Cover for a robot's electronics, 10 a year. Student teams alter it between trials, and a radio aerial inside looks forward through the front.

Datum: the plate's top, midway between four wheels; x right, y back, in mm.

- Wheels: 80 across, inner faces at x ±71, axles at y ±70, 30 below the plate. Between them the plate reaches x ±89 for y ±27, with M3 nuts at (±80, -19).
- Posts, 5.5 thick, at x -55 and 35, y -12 and 40, carry a bracket 98 up. The cover carries none of it.
- The aerial's top is 76 up, at y -49.
- A separate flap, 138 wide and 65 long, hangs over the front, which stays open below it. It slopes down and out at 50 degrees from y -44, 87 up.
- Behind y 87 stands a switch console, 96 wide and 54 high, wired through the cover. Hands need room above it.
- Plugs pass the top at (2, -6), 14 across, and (2, 46), 17 across. A lead passes the right side at y -24, 32 up.

Indoors, dry; the boards give off some heat.

Metal would shut in the radio, and teams want to cut new openings with a knife. Card of 3 mm suits both. It is laser-cut flat and folded over a form, with rounded folds.

The cover is 138 mm wide, which leaves 2 mm to each wheel, and 96 mm high, 2 mm short of the posts' ends. It stands on two feet between the wheels. Their 6.4 mm holes pass spacers, so the screws don't crush the card.

The posts run through 8 mm holes, or 13 x 8 mm slots where the top slopes, and never load the cover. Nor does the bracket on them: its underside, 98 mm up, lies 2 mm above the cover's top. A cover 98 mm high would leave no gap there, and the bracket would press on one folded slightly tall. From y = 32 the top falls to a back wall about 52 mm high, which frees the space above the console for a hand. Seven slots in this slope let warm air out.

A cut-out 92 mm wide and 44 mm high in the back wall passes the console's wires. At the front the sides run on as ears under the flap and carry it at its slope. Card burns and mustn't get wet, which the dry indoor use allows.

The model, in CadQuery:

```python
"""Carton. Stands on z = 0, the plate's top.
CARTON_TOP, CARTON_BACK_Z, FLAP_Z, AUX_AT and on_flap give heights from the floor, which lies UPPER_TOP (70 mm) lower."""

import math
import cadquery as cq

SHEET = 2
LOWER_Z = 21
LOWER_TOP = LOWER_Z + SHEET
CHASSIS_POST_L = 45
UPPER_Z = LOWER_TOP + CHASSIS_POST_L
UPPER_TOP = UPPER_Z + SHEET
WING_X = 89
STEP_Y = 27  # the upper plate's steps between the wheels
CARD = 3
CARTON_W, CARTON_TOP, CARTON_FRONT = 138, 166, -44  # the top stays 2 mm below the bracket on the posts
CARTON_TOP_REAR = 32
CARTON_REAR, CARTON_BACK_Z = 86, 122  # the back slopes down to the switch panel
FOOT_SCREWS = [(-80, -19), (80, -19)]
FOOT_HOLE = 6.4
POST_HOLE, POST_SLOT = 8, 13  # the deck's posts pass the card freely
CARTON_NOTCH = (92, 44)  # for the switch panel's wires
VENTS, VENT_PITCH, VENT_L, VENT_W, VENT_Y = 7, 12, 28, 4, 68
SERVO_LEAD_AT, SERVO_LEAD_HOLE, SUN_LEAD_AT, SUN_LEAD_HOLE = (2, -6), 14, (2, 46), 17  # each passes its plugs
AUX_AT = (-24, 102)
AUX_HOLE = 8
FLAP_SLOPE = 50
FLAP_Z = 157
EAR_L = 48  # the sides run forward under the flap
SERVO_L = 40.4
SERVO_AX = 10.1
SERVO_MID = SERVO_AX - SERVO_L / 2
PAN_Y = 14
DECK_SCREWS = [(x, y) for x in (-45, 45) for y in (-26, 26)]  # the bracket's screws, one in each post, from the bracket's middle
DECK_POSTS = [(SERVO_MID + x, PAN_Y + y) for x, y in DECK_SCREWS]


def bent_section(plane, points, thickness, radius):
    """Section of a strip whose middle line is bent at the given points."""
    points = [cq.Vector(x, y, 0) for x, y in points]
    ways = [(b - a).normalized() for a, b in zip(points, points[1:])]
    sides = [cq.Vector(-way.y, way.x, 0) * (thickness / 2) for way in ways]
    bends = []
    for i, corner in enumerate(points[1:-1]):
        reach = (radius + thickness / 2) * math.tan(ways[i].getAngle(ways[i + 1]) / 2)
        bends.append((corner - ways[i] * reach, corner + ways[i + 1] * reach, sides[i], sides[i + 1]))

    def xy(point):
        return point.x, point.y

    section = cq.Workplane(plane).moveTo(*xy(points[0] + sides[0]))
    for start, end, before, after in bends:
        section = section.lineTo(*xy(start + before)).tangentArcPoint(xy(end + after), relative=False)
    section = section.lineTo(*xy(points[-1] + sides[-1])).lineTo(*xy(points[-1] - sides[-1]))
    for start, end, before, after in reversed(bends):
        section = section.lineTo(*xy(end - after)).tangentArcPoint(xy(start - before), relative=False)
    return section.lineTo(*xy(points[0] - sides[0])).close()


def on_flap(down, out=0):
    """(y, z) of a point so far down the flap's underside, and so far out from it."""
    slope = math.radians(FLAP_SLOPE)
    return CARTON_FRONT - down * math.cos(slope) - out * math.sin(slope), FLAP_Z - down * math.sin(slope) + out * math.cos(slope)


height, fold, wall = CARTON_TOP - UPPER_TOP, 2 * CARD, (CARTON_W - CARD) / 2  # the folds are rounded
side = [(wall, height - CARD / 2), (wall, CARD / 2), (WING_X, CARD / 2)]
ear_y, ear_z = on_flap(EAR_L)
shoulder, knee = (CARTON_TOP_REAR, height - CARD / 2), (CARTON_REAR - CARD / 2, CARTON_BACK_Z - UPPER_TOP)

carton = bent_section("XZ", [(-x, z) for x, z in reversed(side)] + side, CARD, CARD).extrude(CARTON_REAR, both=True)
outline = (
    cq.Workplane("YZ")
    .polyline([
        (CARTON_FRONT, height), (CARTON_FRONT, FLAP_Z - UPPER_TOP), (ear_y, ear_z - UPPER_TOP), (CARTON_FRONT, ear_z - UPPER_TOP), (CARTON_FRONT, fold + CARD),
        (-STEP_Y, fold + CARD), (-STEP_Y, 0), (STEP_Y, 0), (STEP_Y, fold + CARD), (CARTON_REAR, fold + CARD), (CARTON_REAR, knee[1]),
        (shoulder[0] + fold, height - fold - 1), (shoulder[0] - fold, height - fold - 1), (shoulder[0] - fold, height),
    ])
    .close()
    .extrude(WING_X, both=True)
)
back = bent_section("YZ", [(0, shoulder[1]), shoulder, knee, (knee[0], 1)], CARD, CARD).extrude(CARTON_W / 2 - fold, both=True)
notch = cq.Workplane("XZ", origin=(0, CARTON_REAR, 0)).rect(CARTON_NOTCH[0], 2 * CARTON_NOTCH[1]).extrude(CARD)
carton = carton.intersect(outline).union(back).cut(notch)

run, fall = knee[0] - shoulder[0], shoulder[1] - knee[1]


def down_slope(x, y):
    return x, (y - shoulder[0]) * math.hypot(run, fall) / run


slope_plane = cq.Plane(origin=(0, *shoulder), xDir=(1, 0, 0), normal=(0, fall, run))
vents = (
    cq.Workplane(slope_plane)
    .center(*down_slope(0, VENT_Y))
    .rarray(VENT_PITCH, 1, VENTS, 1)
    .slot2D(VENT_L, VENT_W, 90)
    .extrude(CARD, both=True)
)
post_slots = (
    cq.Workplane(slope_plane)
    .pushPoints([down_slope(x, y) for x, y in DECK_POSTS if y > shoulder[0]])
    .slot2D(POST_SLOT, POST_HOLE, 90)
    .extrude(CARD, both=True)
)
sun_lead = cq.Workplane(slope_plane).center(*down_slope(*SUN_LEAD_AT)).circle(SUN_LEAD_HOLE / 2).extrude(CARD, both=True)
aux = (
    cq.Workplane("YZ", origin=(CARTON_W / 2, 0, 0))
    .center(AUX_AT[0], AUX_AT[1] - UPPER_TOP)
    .circle(AUX_HOLE / 2)
    .extrude(-CARD)
)
carton = carton.cut(vents).cut(post_slots).cut(sun_lead).cut(aux)

carton = (
    carton.copyWorkplane(cq.Workplane("XY", origin=(0, 0, height)))
    .pushPoints([(x, y) for x, y in DECK_POSTS if y < shoulder[0]])
    .hole(POST_HOLE)
    .pushPoints(FOOT_SCREWS)
    .hole(FOOT_HOLE)
    .pushPoints([SERVO_LEAD_AT])
    .hole(SERVO_LEAD_HOLE)
)

result = carton
```
